A plasma torch has to be held on a robot's bracket and slid up or down when its height is set.

Datum: the torch's axis.
- Torch barrel 35 mm nominal diameter, 34.96 mm actual, smooth for 94 mm of its length.
- The bracket's flat seat lies 30 mm from the axis. It is 50 mm wide and 38 mm long along the torch. Two M5 screws come through it at ±17 mm, 16 mm from its lower end, and stand 11 mm out of it.
- The grip must hold 100 N along the barrel without marking it, and release with one hex key from the side away from the bracket.
- The part rides at the end of the arm, so it should be light.
- Heat and spatter from the cut; hands touch it.
- 100 a year.

A set screw would dent the barrel, so the part wraps round it: a slit collar, drawn shut by one M5 screw. At a friction of 0.2, 500 N of grip holds the 100 N, and an M5 gives far more than that.

I mill it from 6061-T6, 28 mm long, which fits within the bracket's seat. It is as wide as the bracket, 50 mm, so 7.5 mm of metal stands at each side of the bore and can flex.

The bracket's screws need good threads, but behind the bore there is only 12.5 mm. At ±17 mm they run beside the bore instead, 13 mm deep, with almost 4 mm of metal left.

The slit is 2 mm wide and faces away from the bracket, between two lugs that end 38 mm from the axis. The clamping screw crosses them, clear at one side and threaded at the other. It is tumbled and anodised.

The part in CadQuery (millimetres):

```python
"""Torch collar. A slit collar: one screw across the slit draws it shut on the barrel."""

import cadquery as cq

BRACKET_W = 50
TORCH_D = 35
COLLAR_T, COLLAR_BACK = 28, 30
M, PITCH, CLEAR = 5, 0.8, 5.5  # the M5 thread, and its clearance hole

COLLAR_SCREWS = 17
COLLAR_LUG, COLLAR_SLIT = (11, -38), 2  # half the width of the pinch lugs, and their end
SCREW_DEPTH = 13

x, y = COLLAR_LUG
half = BRACKET_W / 2

collar = (
    cq.Workplane("XY", origin=(0, 0, -COLLAR_T / 2))
    .polyline([(half, COLLAR_BACK), (-half, COLLAR_BACK), (-half, -12), (-x, -23),
               (-x, y), (x, y), (x, -23), (half, -12)])
    .close()
    .extrude(COLLAR_T)
)

# the rounded corners of the outline, in pairs at one height
for corner_y, radius in ((-12, 12), (-23, 4.5), (y, 2)):
    collar = (
        collar.edges("|Z")
        .filter(lambda e: abs(e.Center().y - corner_y) < 0.01)
        .fillet(radius)
    )

# the barrel's bore and the slit
bore = cq.Workplane("XY").circle(TORCH_D / 2).extrude(COLLAR_T, both=True)
slit = cq.Workplane("XY").box(COLLAR_SLIT, 1 - y, 2 * COLLAR_T).translate((0, (y - 1) / 2, 0))
collar = collar.cut(bore).cut(slit)

# blind tapped holes in the back, with the tap drill running on below the thread
back = cq.Workplane("XZ", origin=(0, COLLAR_BACK, 0))
screws = [(-COLLAR_SCREWS, 0), (COLLAR_SCREWS, 0)]
threads = back.pushPoints(screws).circle(M / 2).extrude(SCREW_DEPTH)
tap_drills = (
    cq.Workplane("XZ", origin=(0, COLLAR_BACK, 0))
    .pushPoints(screws)
    .circle((M - PITCH) / 2)
    .extrude(SCREW_DEPTH + 2 * PITCH)
)
collar = collar.cut(threads).cut(tap_drills)

# the pinch screw: clearance in one lug, thread in the other
clearance = cq.Workplane("YZ", origin=(-x, y + 6, 0)).circle(CLEAR / 2).extrude(x)
thread = cq.Workplane("YZ", origin=(0, y + 6, 0)).circle(M / 2).extrude(x)
collar = collar.cut(clearance).cut(thread)

result = collar
```
